Design one of the paired ribs that stop a hanging gear reducer from turning with its wheel.

- Datum: the wheel's axle. The underside of the deck is 286 mm above it. Cross webs close the bay 303 mm ahead and behind.
- An M20 bolt passes through a rubber-bushed torque arm and both ribs, 170 mm along and 210 mm above the axle.
- The bush is 60 mm long and is clamped between the two ribs.
- At the peak of 8,000 N m the arm pushes with 29.6 kN, half to each rib, in either direction.
- The reducer's case reaches 148 mm above the axle and passes underneath.
- The rib also supports the deck. Welds run along the upper corners of the bay. 240 a year.

Each rib takes 14.8 kN at the bolt. In 14 mm plate the bearing pressure is 14,800/(20 × 14) = 53 MPa, so S355 of that thickness has plenty in hand.

The plate is 606 mm long and fills the bay, so it can be welded to the deck and to both cross webs. It is 126 mm high. Its lower edge is then 160 mm above the axle and clears the reducer by 12 mm, with 39 mm of metal left below the bolt hole. The upper corners are cut off by 15 mm to let the other welds run past.

The outline and the 21 mm hole are laser-cut in one go. A pair is welded in on a dummy bush, which sets the 60 mm gap and lines up the holes. The faces round the hole stay free of paint, because the bolt clamps there.

The part in build123d (millimetres):

```python
"""Torque rib. x runs along the cart from the wheel's axle; y is the height above the floor, with the axle at y = 200."""

from build123d import *

DECK_TOP = 500
PLATE = 14
BAND_H = 126
UNDER = DECK_TOP - PLATE
BAND_FOOT = UNDER - BAND_H
WHEEL_D = 400
AXLE_Z = WHEEL_D / 2
ARM_EYE = (170, 210)
CLEVIS_HOLE = 21
SNIPE = 15
BAY = 620
RIB_L = BAY - PLATE


def cut_circles(places, d):
    with Locations(*places):
        Circle(d / 2, mode=Mode.SUBTRACT)


def sniped(half, foot, top=UNDER):
    """A web's outline, its upper corners cut to clear the welds that run past them."""
    with BuildSketch() as outline:
        with Locations((0, foot)):
            Rectangle(2 * half, top - foot, align=(Align.CENTER, Align.MIN))
        chamfer(outline.vertices().group_by(Axis.Y)[-1], SNIPE)
    return outline.sketch


half = RIB_L / 2
foot = BAND_FOOT
top = UNDER
holes = [([(ARM_EYE[0], AXLE_Z + ARM_EYE[1])], CLEVIS_HOLE)]
notches = ()

with BuildPart() as part:
    with BuildSketch():
        add(sniped(half, foot, top))
        for places, d in holes:
            cut_circles(places, d)
        for places, width, height in notches:
            with Locations(*places):
                Rectangle(width, height, mode=Mode.SUBTRACT)
    extrude(amount=PLATE / 2, both=True)

result = part.part
```
